- Carries a drone's spray boom on a tube that sticks out behind the landing gear.
- Datum: boom axis, running left to right. Boom: 20 mm stainless tube.
- Support: 20 mm tube running fore and aft, its axis 46 mm below the boom's, cross-drilled 5.5 mm from side to side under the boom. It may pass right through.
- A separate cap closes over the boom, with two M5 screws coming down 16.5 mm fore and aft of its axis and reaching 9 mm below it.
- Load: about 110 N at a 3 g landing, plus boom sway.
- The boom must come off for transport without disturbing its nozzles.
- Constant spray and washing. 20 a year.

Two tubes cross at right angles, 46 mm apart, and one solid block holds both without welding. It is 30 × 48 × 61.5 mm, milled from 6061-T6: the outline is profiled from the side, then the holes are drilled.

- The top has half of a 20 mm seat and stops 0.5 mm short of the boom's axis, so the cap's screws grip the tube before the faces meet.
- The screws enter M5 threads 12 mm deep, more than they reach.
- Below, a 20.3 mm hole slides over the support, with 4.8 mm of metal on each side. A 5.5 mm cross hole takes one M5 bolt through block and tube, which stops both sliding and turning.

With that bolt out, the block slides off the support with its clamp still closed. The block is tumbled and anodised, since it lives in the spray.

The model, in FreeCAD:

```python
"""Boom block."""

import FreeCAD as App
import Part
from FreeCAD import Vector

SIDES = (1, -1)
DOWN = Vector(0, 0, -1)


def pm(*values):
    return [s * v for v in values for s in SIDES]


PITCH = {3: 0.5, 4: 0.7, 5: 0.8, 6: 1, 8: 1.25}
CLEAR = {3: 3.4, 4: 4.5, 5: 5.5, 6: 6.6, 8: 9}
BRACE_D = 20
BRACE_Z = 362
SADDLE_SPLIT = 0.5
BOOM_Z = 408
BOOM_D = 20
BOOM_BLOCK = (30, 48, 62)
BOOM_SCREWS = pm(16.5)
BOOM_THREAD = 12
SUPPORT_HOLE = BRACE_D + 0.3


def rod(a, b, d):
    way = b - a
    return Part.makeCylinder(d / 2, way.Length, a, way)


def tapped(at, way, d, depth):
    """A blind thread, with the tap drill two pitches deeper."""
    thread = rod(at, at + way * depth, d)
    drill = rod(at, at + way * (depth + 2 * PITCH[d]), d - PITCH[d])
    return thread.fuse(drill)


(w, l, h), low = BOOM_BLOCK, BRACE_Z - BOOM_Z
clamp = Part.makeBox(w, l, h - SADDLE_SPLIT, Vector(-w / 2, -l / 2, -h))
clamp = clamp.cut(rod(Vector(-w, 0, 0), Vector(w, 0, 0), BOOM_D))
clamp = clamp.cut(rod(Vector(0, -l, low), Vector(0, l, low), SUPPORT_HOLE))
clamp = clamp.cut(rod(Vector(-w, 0, low), Vector(w, 0, low), CLEAR[5]))
for y in BOOM_SCREWS:
    clamp = clamp.cut(tapped(Vector(0, y, -SADDLE_SPLIT), DOWN, 5, BOOM_THREAD))

result = clamp.removeSplitter()
Part.show(result)
```
